A lift assist's mast hangs from this housing, which turns endlessly round a standing spindle and takes over its compressed air.

Heights above the mast's top edge:
- 6004 bearing (42 mm outside) from 8 to 20 mm;
- thrust bearing 51104 (35 mm outside), its top face at 40 mm, on which the housing rests;
- 6005 bearing (47 mm outside) from 76 to 88 mm, with the spindle's wide head from 91 mm up;
- air at 6 bar leaves the spindle's 25 mm journal at 58 mm and must reach a G1/4 fitting at the front, at any angle. The fitting goes in with thread sealant, so it needs no flat face to seal on.

The mast is a square tube, 56 mm inside. Its rear and left walls are the true ones; the other two vary with the tube's tolerance. Hanging load: 0.9 kN. Yearly need: 150.

All the seats are round and share one axis, so this is a turned piece, bored from both ends. The 6005's seat and the seal land are cut in one chucking. An inner shoulder rests on the thrust bearing.

Between the bearings a groove 31 mm in diameter and 10 mm wide collects the air, whichever way the mast points. An O-ring groove of 29.2 mm lies on each side of it. Over the 25 mm journal that leaves 2.1 mm for a 2.5 mm cord, a squeeze of 16%.

The foot enters the mast by 60 mm. Its round sides touch the rear and left walls, where four M6 threads take the screws, 225 N each. Two flats keep 1.5 mm from the other walls, so a tight tube still goes on. Free-cutting steel is strong enough and threads well; it is zinc plated.

CAD program (CadQuery, mm):

```python
"""Swivel housing.

Z = 0 is the underside of the spindle's wide head, so the mast's top edge lies at Z = -91; the front is -Y.
SWIVEL_Z and SWIVEL_SCREW_Z count from the machine's own zero, 2060 below that edge.
"""

from math import radians, tan
import cadquery as cq

SWIVEL_Z = 2151
HOUSING_D, HOUSING_TOP, HOUSING_FOOT, PLUG_FOOT = 70, -1, -91, -151
RADIAL_Z = -15
THRUST_Z = -61
LOWER_Z = -83
OUTLET_Z = -33
SWIVEL_SEAL_Z = (-20, -46)
SWIVEL_SCREW_Z = (2048, 2012)
G14, G38, G18, PIPE_PITCH = 13.16, 16.66, 9.73, 1.337  # ISO 228 pipe threads
MAST_W = 60
MAST_WALL = 2
PLUG_R, PLUG_FLAT = MAST_W / 2 - MAST_WALL, 26.5
LEFT = (-1, 0, 0)
BACK = (0, 1, 0)
PITCH = {3: 0.5, 4: 0.7, 5: 0.8, 6: 1, 8: 1.25, 10: 1.5, 12: 1.75, 14: 2, G18: 0.907, G14: PIPE_PITCH, G38: PIPE_PITCH}
TAP_DRILL = {3: 2.5, 4: 3.3, 5: 4.2, 6: 5, 8: 6.8, 10: 8.5, 12: 10.2, 14: 12, G18: 8.8, G14: 11.8}
POINT = tan(radians(31)) / 2  # a drill's point, in diameters


def spin(profile):
    """Revolves (radius, z) points about Z."""
    return cq.Workplane("XZ").polyline(profile).close().revolve(360, (0, 0, 0), (0, 1, 0))


def tapped(at, along, size, length, through=False):
    """A tapped hole; a blind one is drilled three pitches past its thread."""
    pitch = PITCH[size]
    tap_depth = length + through * 2.2 * pitch
    return dict(at=at, along=along, d=TAP_DRILL[size], depth=tap_depth + (1.6 if through else 3) * pitch, tap=size, tap_depth=tap_depth)


def drill(body, holes):
    """Cuts drilled holes with their points and threads."""
    for hole in holes:
        r, depth = hole["d"] / 2, hole["depth"]
        mouth = [(hole["tap"] / 2, 0), (hole["tap"] / 2, hole["tap_depth"]), (r, hole["tap_depth"])]
        tool = spin([(0, 0), *mouth, (r, depth), (0, depth + POINT * hole["d"])])
        place = cq.Plane(origin=hole["at"], normal=hole["along"]).location
        body = body.cut(cq.Workplane(obj=tool.val().moved(place)))
    return body


DATUM_WALLS = (BACK, LEFT)


def relieve(body, low, high):
    """The flats toward the mast's right and front walls."""
    right = cq.Workplane("XY", origin=(PLUG_FLAT, -MAST_W, low)).box(MAST_W - PLUG_FLAT, 2 * MAST_W, high - low, centered=False)
    front = cq.Workplane("XY", origin=(-MAST_W, -MAST_W, low)).box(2 * MAST_W, MAST_W - PLUG_FLAT, high - low, centered=False)
    return body.cut(right).cut(front)


def from_wall(way, z):
    """The mouth and direction of a hole in a piece that lies in the mast."""
    out = PLUG_R if way in DATUM_WALLS else PLUG_FLAT
    return (way[0] * out, way[1] * out, z), (-way[0], -way[1], 0)


HOUSING_OUT = [(PLUG_R - 2, PLUG_FOOT), (PLUG_R, PLUG_FOOT + 2), (PLUG_R, HOUSING_FOOT), (HOUSING_D / 2 - 0.5, HOUSING_FOOT),
               (HOUSING_D / 2, HOUSING_FOOT + 0.5), (HOUSING_D / 2, HOUSING_TOP - 3), (HOUSING_D / 2 - 3, HOUSING_TOP)]
HOUSING_LOW_BORE = [(21.7, PLUG_FOOT), (21.2, PLUG_FOOT + 0.5), (21.2, LOWER_Z - 2), (20.99, LOWER_Z - 1), (20.99, LOWER_Z + 13),
                    (17.7, LOWER_Z + 13), (17.7, THRUST_Z + 10)]  # takes a 51104 and, under it, a 6004
HOUSING_TOP_BORE = [(12.6, THRUST_Z + 10), (12.6, RADIAL_Z - 1), (19, RADIAL_Z - 1), (19, RADIAL_Z), (23.49, RADIAL_Z),
                    (23.49, HOUSING_TOP - 0.5), (24, HOUSING_TOP)]  # takes a 6005
HOUSING_GROOVES = [(z, 29.2, 3.4) for z in SWIVEL_SEAL_Z] + [(OUTLET_Z, 31, 10)]  # middle, diameter, width
HOUSING_HOLES = ([dict(tapped((0, -HOUSING_D / 2, OUTLET_Z), BACK, G14, 12), depth=19)]
                 + [tapped(*from_wall(way, z - SWIVEL_Z), 6, 7, True) for way in DATUM_WALLS for z in SWIVEL_SCREW_Z])

housing = spin(HOUSING_OUT + (HOUSING_LOW_BORE + HOUSING_TOP_BORE)[::-1])
for z, d, width in HOUSING_GROOVES:
    housing = housing.cut(cq.Workplane("XY", origin=(0, 0, z - width / 2)).circle(d / 2).extrude(width))
housing = relieve(housing, PLUG_FOOT, HOUSING_FOOT)
housing = drill(housing, HOUSING_HOLES)

result = housing
```
